Three contactors stand side by side on a rail and must come off it as one row. This part ties two neighbouring bases together, at the top or the bottom.

- Where two bases meet, their ridges form one T-shaped rail on the end wall. Measured 28 mm from the panel, its neck is 4.3 mm wide, its head 5.5 mm wide, from 3.2 to 5.0 mm above the wall. All faces taper 0.5° towards the front.
- Both heads have a notch across them, 41.6 to 43.2 mm from the panel, cut to 2.7 mm above the wall.
- Pushed on square to the wall by hand, with no tool and no loose parts, once the bases stand together.
- Must not slide along the ridges.
- Holds against about 10 N pulling the bases apart, when the row is lifted by one end.
- Outside the housings, away from live metal.
- 80,000 a year.

A screwed or sliding link would need a tool or room to slide, so this is a snap-on clip: a block 7.6 mm wide, 15 mm long and 13.15 mm high with a T-shaped channel. The channel's neck is 4.4 mm wide, 0.05 mm clear each side. Its mouth flares, so the ridges' heads find their way in and spread each jaw by about 0.55 mm.

Jaws that flex want a tough plastic. Plain PA6 does it; with no live metal near, it needs neither flame retardant nor glass. The block is hollow above the ridges, which lengthens the jaws to where they join the 1.5 mm top. Only at the front does a 1.2 mm end wall, which carries the tongue, tie them together down to about 1 mm above the ridges.

A tongue 3 mm wide and 1.2 mm thick at the front end drops into the two notches and stops the clip sliding. Three grooves on each side give the fingers grip. They thin the 1 mm jaw walls to about 0.6 mm, so these are a place to watch in a snap test, with a strain of up to 3 %. The front end is a worse one: from the end wall down to the edge that catches behind the ridge's head, each jaw has only about 3 mm to bend, and 1.5 × 1 × 0.55 / 3² gives up to about 9 %, some twice the strain at which dry PA6 yields. As drawn, the jaws may crack or stay bent there. So raise the end wall's lower edge by 2 mm, lengthen the tongue up to it, and leave out the lowest groove on each side, which would thin the jaw just where it then bends most. That brings the strain there to about 3 %. Test such clips fresh from the mould as well as moist ones, and test their hold at 10 N too, as the longer jaws give more easily. The channel narrows to the front like the ridges, and the mould's core draws out rearward.

The model, in build123d:

```python
"""Key. Snaps over the ridges of two neighbouring bases; its tongue drops into their notches.

x is measured from the joint between the bases, y from the rail's centre line, z from the panel.
BASE_Y (the end wall) and the RIDGE sizes hold at z = FOOT, where the taper starts; at z = 28 the wall is at y = 36.8.
"""

from math import radians, tan
from build123d import *

DRAFT = 0.5
FOOT = 5
BASE_Y = 37
RIDGE_W, RIDGE_LIP, RIDGE_Y = 2.3, 0.6, (39.8, 42)
KEY_Z, KEY_TOP, KEY_W = (28, 43), 50, 7.6
KEY_NOTCH_Y = 39.5
CUT = Mode.SUBTRACT


def lean(length):
    return length * tan(radians(DRAFT))


def mirrored(half):
    """An outline from its right half."""
    return half + [(-x, y) for x, y in reversed(half)]


def drafted(sketch, start, end, mode, angle, plane):
    """Extrudes a sketch that has its full size at start, and narrows towards end."""
    neutral = plane.offset(start)
    with BuildPart() as body:
        extrude(neutral * sketch, end - start, dir=plane.z_dir)
        if angle:
            sides = [face for face in body.faces() if abs(face.normal_at().dot(plane.z_dir)) < 0.5]
            draft(sides, neutral, angle if end > start else -angle)
    add(body.part, mode=mode)


def prism(outline, start, end, mode=Mode.ADD, angle=DRAFT, plane=Plane.XY, corner=0):
    with BuildSketch() as shape:
        with BuildLine():
            Polyline(outline, close=True)
        make_face()
        if corner:
            fillet(shape.vertices(), corner)
    drafted(shape.sketch, start, end, mode, angle, plane)


def block(x0, x1, y0, y1, start, end, mode=Mode.ADD, angle=DRAFT, plane=Plane.XY, corner=0):
    prism([(x0, y0), (x1, y0), (x1, y1), (x0, y1)], start, end, mode, angle, plane, corner)


def post(x, y, d, start, end, mode=Mode.ADD, angle=DRAFT, plane=Plane.XY):
    with BuildSketch() as shape:
        with Locations((x, y)):
            Circle(d / 2)
    drafted(shape.sketch, start, end, mode, angle, plane)


(low, high), shrink = RIDGE_Y, lean(KEY_Z[0] - FOOT)
neck = RIDGE_W - shrink + 0.1
with BuildPart() as key:
    block(-KEY_W / 2, KEY_W / 2, BASE_Y - 0.15, KEY_TOP, *KEY_Z)
    barb = [(neck + 0.9, BASE_Y - 1), (neck, low - 1), (neck, low + shrink - 0.05), (neck + RIDGE_LIP, low + shrink - 0.05)]
    prism(mirrored([*barb, (neck + RIDGE_LIP, high + 1)]), *KEY_Z, CUT)
    block(-neck - RIDGE_LIP, neck + RIDGE_LIP, high, KEY_TOP - 1.5, KEY_Z[0], KEY_Z[1] - 1.2, CUT)
    block(-1.5, 1.5, KEY_NOTCH_Y + 0.3, high + 2, KEY_Z[1], KEY_Z[1] - 1.2)
    with Locations([(side * KEY_W / 2, KEY_TOP - 1.8 * i) for side in (-1, 1) for i in (1, 2, 3)]):
        post(0, 0, 1.1, *reversed(KEY_Z), CUT)  # grip

result = key.part
```
